Design the shirt cuff that joins a fixed wooden hand to the sleeve of a display figure.

- Sleeve: its end is 62 mm across at the narrowest and has a round socket, 28.2 mm in diameter and 14 mm deep, which opens into the sleeve's hollow.
- Hand: its wrist is an oval of about 41 × 32 mm, which fits in a 42 mm circle. A 12 × 40 mm beech dowel on the sleeve socket's axis joins hand and cuff.
- A shadow gap of about 2 mm should show all round the wrist, as with a real cuff.
- Load: a child leans on the fingertips with 30 N, 130 mm beyond the hand's seat.
- Painted; touched by the public.
- 12 a year.

The cuff as drawn is round about one axis, so it is turned. Maple keeps a crisp edge and resists knocks.

The visible ring is 56 mm across and 9 mm long, which leaves 3 mm of sleeve at each side. Its outer edge is rounded to 3 mm. A recess of 46 mm, 5 mm deep, hides the hand's end and gives a gap of 2 to 3 mm at the wrist's two edges. The ring is then 5 mm thick. Over the back and palm of the wrist, however, the gap is 6 to 8 mm, so the cuff as drawn misses the even 2 mm. Before it is made, the recess must become an oval of about 45 × 36 mm, routed 2 mm outside the wrist's outline.

Behind it, a 28 mm spigot, 14 mm long, glues into the sleeve with room for surplus glue behind. The 12 mm bore runs right through, so 18 mm of dowel is held in the cuff. Leaning gives 30 N × (130 + 9) mm = 4.17 N m about the middle of that length. With the direct load, the peak pressure in the bore is 6 × 4,170 / (12 × 18²) + 30 / (12 × 18) = 6.6 MPa, which maple should stand across the grain. The spigot keeps an 8 mm wall round the dowel.

CAD program (build123d, mm):

```python
"""Right cuff."""

from build123d import *

LOW = (Align.CENTER, Align.CENTER, Align.MIN)
HIGH = (Align.CENTER, Align.CENTER, Align.MAX)
CUFF_RING_D, CUFF_RING_L, CUFF_SPIGOT, WRIST_D = 56, 9, (28, 14), 42
WRIST_GAP = 2
CUFF_RECESS = 5
WRIST_DOWEL_D = 12
bore = WRIST_DOWEL_D

with BuildPart() as cuff:
    Cylinder(CUFF_RING_D / 2, CUFF_RING_L, align=LOW)
    fillet(cuff.edges().sort_by(Axis.Z)[-1], 3)
    Cylinder(CUFF_SPIGOT[0] / 2, CUFF_SPIGOT[1], align=HIGH)
    with Locations((0, 0, CUFF_RING_L)):
        CounterBoreHole(bore / 2, WRIST_D / 2 + WRIST_GAP, CUFF_RECESS)

result = cuff.part
```
